- Holds a servo motor on a robot's column, centres its pinion in a gear reducer and closes the reducer's oil room.
- Datum: the motor's face, z = 0, on the shaft's axis (level); minus z points to the reducer.
- Motor: 28 kg, 310 long, peak torque 80 N m; pilot 180, just under 4 long; four M12 screws on a 215 circle at 45°; flange 190 square, its sides level and upright, its corners turned to 240.
- Column: face at z −25, 304 across, with a 256 bore 13 deep; eight M10 threads on a 278 circle, from 22.5°.
- The pinion's hub, 50 across, turns through the middle. Its hardened track lies about z −20 to −28.
- Oil stands behind; it must be possible to fill or drain it here by M16×1.5 plugs.
- The pinion may sit only a few hundredths off centre.
- 400 a year.

Centring decides the shape. The motor's 180 pilot, the seal bore and the spigot into the column must share one axis, so this is a turned piece, with pilot and seal bore cut in one chucking. The spigot is on the other side and takes a second one, in which the pilot and the motor's face must both run true within 0.02. The face counts as much as the pilot, for the pinion's teeth lie about 248 from it: 0.02 across the motor flange's 240 moves them 248 × 0.02 / 240 = 0.02 off centre. The spigot is 12 long and only 0.02 under the column's 256 bore.

The motor's weight, 28 × 9.81 × 0.155 = 43 N m, is small for a disc 25 thick and 297 across, so 6061 does.

A 68 mm bore holds a 50 × 68 × 8 lip seal exactly over the hub's hard track, and the passage behind it is 56. An O-ring in a groove round the spigot seals the column side. Two M16×1.5 holes, 110 above and below the axis, open into the oil room inside the spigot. The M12 threads are 20 deep and blind, in 37 mm of metal, so no oil can creep out along the motor's screws.

CAD program (build123d, mm):

```python
"""Shoulder motor flange."""

import math
from typing import NamedTuple
from build123d import *

class Holes(NamedTuple):
    """Equal holes. The normal of their face points out of the metal."""
    on: Plane
    at: list
    d: float
    depth: float
    kind: str = "drilled"  # or tapped, reamed
    through: bool = True
    pitch: float = 0  # of a fine thread
    sink: float = 0  # the diameter of a countersink


class Bolts(NamedTuple):
    circle: float
    count: int
    size: float
    first: float = 0

    @property
    def at(self):
        return [polar(self.circle / 2, self.first + 360 * k / self.count) for k in range(self.count)]


class Reducer(NamedTuple):
    """A two-stage cycloidal reducer. Heights run from the carrier's face toward the spur gears."""
    rim: float
    pilot: float
    hub: float
    bore: float
    case: tuple
    flange: tuple
    discs: tuple
    gears: tuple
    case_bolts: Bolts
    hub_bolts: Bolts
    pins: Bolts
    eccentricity: float
    race: float
    journal: float
    cam: float
    module: float
    sun: int
    planet: int
    shift: float
    face_ring: float
    case_slip: float
    hub_slip: float

    @property
    def cranks(self):
        return Bolts(self.module * (self.sun + self.planet), 3, self.journal)


class Motor(NamedTuple):
    """A servo motor. Its flange lies on z = 0 and its shaft points down."""
    square: float
    corner: float
    flange: float
    body: float
    length: float
    pilot: float
    bolts: Bolts
    shaft: float
    shaft_length: float
    key: tuple  # DIN 6885: width, and the depth in the hub
    plugs: float  # the height of its two plugs


class Pinion(NamedTuple):
    """Heights are those of its motor."""
    motor: Motor
    module: float
    teeth: int
    shift: float
    face: tuple
    hub: float
    steps: list
    set_screw: float


def polar(radius, degrees):
    return radius * math.cos(math.radians(degrees)), radius * math.sin(math.radians(degrees))


def grid(xs, ys):
    return [(x, y) for x in xs for y in ys]


def both(size):
    return -size, size


def up(z, x=0, y=0):
    return Plane((x, y, z), (1, 0, 0), (0, 0, 1))


def clear(on, at, size, depth):
    return Holes(on, at, CLEARANCE[size], depth)


def tapped(on, at, size, depth=0, through=False, pitch=0):
    return Holes(on, at, size, depth or 2 * size, "tapped", through, pitch)


PITCH = {3: 0.5, 4: 0.7, 5: 0.8, 6: 1, 8: 1.25, 10: 1.5, 12: 1.75, 14: 2, 16: 2, 20: 2.5, 24: 3}
TAP_DRILL = {3: 2.5, 4: 3.3, 5: 4.2, 6: 5, 8: 6.8, 10: 8.5, 12: 10.2, 14: 12, 16: 14, 20: 17.5, 24: 21}
CLEARANCE = {3: 3.4, 4: 4.5, 5: 5.5, 6: 6.6, 8: 9, 10: 11, 12: 13.5, 14: 15.5, 16: 17.5, 20: 22, 24: 26}
DRILL_POINT = 0.3  # its height, times the diameter
EDGE = 0.6  # chamfer on turned edges
PILOT_SLIP = 0.02  # off each pilot that centres a pinion or the centre gear in its reducer
LARGE_SLIP = 0.2  # off the diameter of any other pilot of a reducer, or of a loose flange
CORD_GROOVE = (4.2, 2.5)
SHOULDER_GEAR = Reducer(370, 320, 255, 36, (10, 114), (50, 80), (52, 84), (118, 138), Bolts(345, 16, 12, 11.25), Bolts(215, 12, 16, 15), Bolts(276, 40, 10), 1.5, 296, 30, 44, 1.25, 15, 75, 0.3, 238, LARGE_SLIP, PILOT_SLIP)
MAIN_MOTOR = Motor(190, 240, 18, 176, 310, 180, Bolts(215, 4, 12, 45), 32, 58, (10, 3.3), 235)  # IEC 60072 flange FF215
MOTOR_PILOT_DEPTH = 4
ARM_PINION = Pinion(MAIN_MOTOR, SHOULDER_GEAR.module, SHOULDER_GEAR.sun, SHOULDER_GEAR.shift, (-260, -236), 50, [(22, -216), (30, -216), (30, -72), (50, -72)], -11)
ARM_SEAL = (ARM_PINION.hub, 68, 8)
SEAL_Z = -20  # under a motor's flange; there the pinion's hub has 60 HRC and is plunge-ground
OIL_PLUG = (16, 1.5, 12)  # DIN 908: thread, pitch, length
SHOULDER_BACK = 25
SHOULDER_MOTOR_Y = 50
FLANGE_BOLTS = Bolts(278, 8, 10, 22.5)
FLANGE_PILOT, FLANGE_SPIGOT = 256, 12


def motor_recess(motor, seal):
    """The top of a motor flange's section, from the motor's face inward: pilot, seal bore, passage."""
    floor = SEAL_Z - seal[2]
    return [(motor.pilot, 0), (motor.pilot, -MOTOR_PILOT_DEPTH), (seal[1], -MOTOR_PILOT_DEPTH), (seal[1], floor), (seal[0] + 6, floor)]


SHOULDER_FLANGE_DEPTH = SHOULDER_MOTOR_Y - SHOULDER_BACK
SHOULDER_FLANGE_END, SHOULDER_RING_Z = -SHOULDER_FLANGE_DEPTH - FLANGE_SPIGOT, -SHOULDER_FLANGE_DEPTH - FLANGE_SPIGOT / 2
SHOULDER_FLANGE = [(56, SHOULDER_FLANGE_END), (FLANGE_PILOT - PILOT_SLIP, SHOULDER_FLANGE_END), (FLANGE_PILOT - PILOT_SLIP, -SHOULDER_FLANGE_DEPTH), (297, -SHOULDER_FLANGE_DEPTH), (297, 0), *motor_recess(MAIN_MOTOR, ARM_SEAL)]
SHOULDER_PLUGS = grid([0], both(110))
SHOULDER_FLANGE_HOLES = [clear(up(0), FLANGE_BOLTS.at, FLANGE_BOLTS.size, SHOULDER_FLANGE_DEPTH), tapped(up(0), MAIN_MOTOR.bolts.at, 12, 20), tapped(up(0), SHOULDER_PLUGS, OIL_PLUG[0], -SHOULDER_FLANGE_END, True, OIL_PLUG[1])]


def chamfered(section, edge=EDGE):
    """A section of diameters and heights as radii and heights, its outside corners chamfered."""
    points, out = [Vector(d / 2, z) for d, z in section], []
    for before, here, after in zip(points[-1:] + points, points, points[1:] + points[:1]):
        a, b = here - before, after - here
        if edge and here.X and min(a.length, b.length) > 2 * edge and a.normalized().cross(b.normalized()).Z > 0.9:
            out += [here - a.normalized() * edge, here + b.normalized() * edge]
        else:
            out.append(here)
    return [(p.X, p.Y) for p in out]


def turn(section, on=Plane.XY, edge=EDGE, mode=Mode.ADD):
    """Revolves a section of diameters and heights, given anticlockwise, about the normal of a plane."""
    with BuildSketch(Plane(on.origin, on.x_dir, -on.y_dir)) as half:
        Polygon(*chamfered(section, edge), align=None)
    revolve(half.sketch.faces(), Axis(on.origin, on.z_dir), mode=mode)


def ring(bore, outside, z0, z1):
    return [(bore, z0), (outside, z0), (outside, z1), (bore, z1)]


def places(on, at):
    return [on.location * Pos(x, y) for x, y in at]


def cutters(section, on, at):
    cutter = Solid.revolve(Face(Wire.make_polygon([(d / 2, 0, z) for d, z in section])), 360, Axis.Z)
    return [place * cutter for place in places(on, at)]


def pitch_of(holes):
    return holes.pitch or PITCH[holes.d]


def pilot_drill(holes):
    """Diameter and depth of the hole that is drilled first."""
    if holes.kind == "tapped":
        return holes.d - holes.pitch if holes.pitch else TAP_DRILL[holes.d], holes.depth + math.ceil(2 * pitch_of(holes))
    return (holes.d - (0.2 if holes.d < 12 else 0.25), holes.depth + 0.5) if holes.kind == "reamed" else (holes.d, holes.depth)


def countersink(holes):
    return holes.d + 1 if holes.kind == "reamed" else holes.sink


def drill(groups):
    tools = []
    for holes in groups:
        d, depth = holes.d, holes.depth + holes.through
        sink = countersink(holes)
        mouth = [(d, (d - sink) / 2), (sink + 0.4, 0.2)] if sink else [(d, 0.2)]
        core, reach = pilot_drill(holes)
        beyond = [(0, -depth - DRILL_POINT * core)] if holes.kind == "reamed" else [(0, -reach), (core, -reach)]
        foot = [(0, -depth)] if holes.through or core == d else [*beyond, (core, -depth)]
        tools += cutters([*foot, (d, -depth), *mouth, (0, 0.2)], holes.on, holes.at)
    add(tools, mode=Mode.SUBTRACT, clean=False)


def cord_groove(bore, z):
    """The groove of an O-ring that seals in this bore."""
    return bore - 2 * CORD_GROOVE[1], z - CORD_GROOVE[0] / 2, z + CORD_GROOVE[0] / 2


def groove(d, z0, z1, inside=False):
    turn(ring(0, d, z0, z1) if inside else ring(d, d + 16, z0, z1), edge=0, mode=Mode.SUBTRACT)


with BuildPart() as part:
    turn(SHOULDER_FLANGE)
    groove(*cord_groove(FLANGE_PILOT, SHOULDER_RING_Z))
    drill(SHOULDER_FLANGE_HOLES)

result = part.part
```
